A vending hatch has a shutter that slides up on two upright rods behind a steel door. I need the piece that holds the rods' upper ends and the drive.

Datum: on the door's inner face, midway between the rods; x is sideways, y inwards. The 8 mm rods stand at (±125, 33.5) and are slid in from above. A NEMA 17 motor (42 mm square, 22 mm pilot, M3 threads on a 31 mm square) sits on top with its screw pointing down at (-95, 33.5). An M8 sensor looks down at (-50, 33.5). A 16 mm rubber buffer under the piece, at (50, 33.5), stops the shutter.

The screw pushes up or down with 41 N at stall; motor and screw weigh 0.4 kg. The door is 1.5 mm mild steel and gets painted afterwards. 300 a year.

Everything hangs from one flat plate, so the laser sets all the positions in one cut: rods, motor and sensor keep their spacing without adjustment. It is 4 mm S235, welded by its long edge to the door and powder coated with it.

The plate is 276 mm wide and reaches 56.5 mm from the door, which covers the motor's far edge at 54.5 mm. At stall, with the 4 N weight of motor and screw, the moment at the weld is (41 + 4) × 33.5 = 1,510 N mm. Across 276 × 4 mm that is about 2 MPa, so no folded flange is needed.

The rod holes are 8.2 mm, so the rods slide through from above but hardly shift. Powder, up to 0.1 mm on each wall, would close them to 8.0 mm, so they are plugged while the door is coated. The motor's pilot gets 22.3 mm and its screws 3.4 mm holes; the sensor gets 8.5 mm. Around x = 50 the plate is left plain for the buffer.

The part in FreeCAD (millimetres):

```python
"""Shutter bridge. Origin: on its underside, midway between the rods' axes, 33.5 mm inwards from the door's inner face; z is up."""

import FreeCAD as App
import Part
from FreeCAD import Vector

DOOR_T = 1.5
NEMA17 = (42, 40, 31, 22)
CLEARANCE = {3: 3.4, 4: 4.5, 5: 5.5, 6: 6.6, 8: 9}
SENSOR_HOLE = 8.5


def shift(at, points):
    return [(at[0] + p[0], at[1] + p[1]) for p in points]


def corners(width, height):
    return [(s * width / 2, t * height / 2) for s in (-1, 1) for t in (-1, 1)]


def holes(diameter, points):
    """Round holes, as cylinders to cut from the plate."""
    return [Part.makeCylinder(diameter / 2, 6, Vector(x, y, -1)) for x, y in points]


SHUTTER_Y = 35
SHUTTER_RODS = (-125, 125)
SHUTTER_EYE = -50
SHUTTER_DRIVE = -95  # close to the rod at -125, which guides the shutter, so that it can't cock

part = Part.makeBox(276, 23 - (DOOR_T - SHUTTER_Y), 4, Vector(-138, DOOR_T - SHUTTER_Y, 0))
part = part.makeFillet(5, [e for e in part.Edges if e.BoundBox.ZLength > 3 and e.CenterOfMass.y > 0])

cutters = holes(8.2, [(x, 0) for x in SHUTTER_RODS])
cutters += holes(NEMA17[3] + 0.3, [(SHUTTER_DRIVE, 0)])
cutters += holes(CLEARANCE[3], shift((SHUTTER_DRIVE, 0), corners(NEMA17[2], NEMA17[2])))
cutters += holes(SENSOR_HOLE, [(SHUTTER_EYE, 0)])

result = part.cut(cutters)
Part.show(result)
```
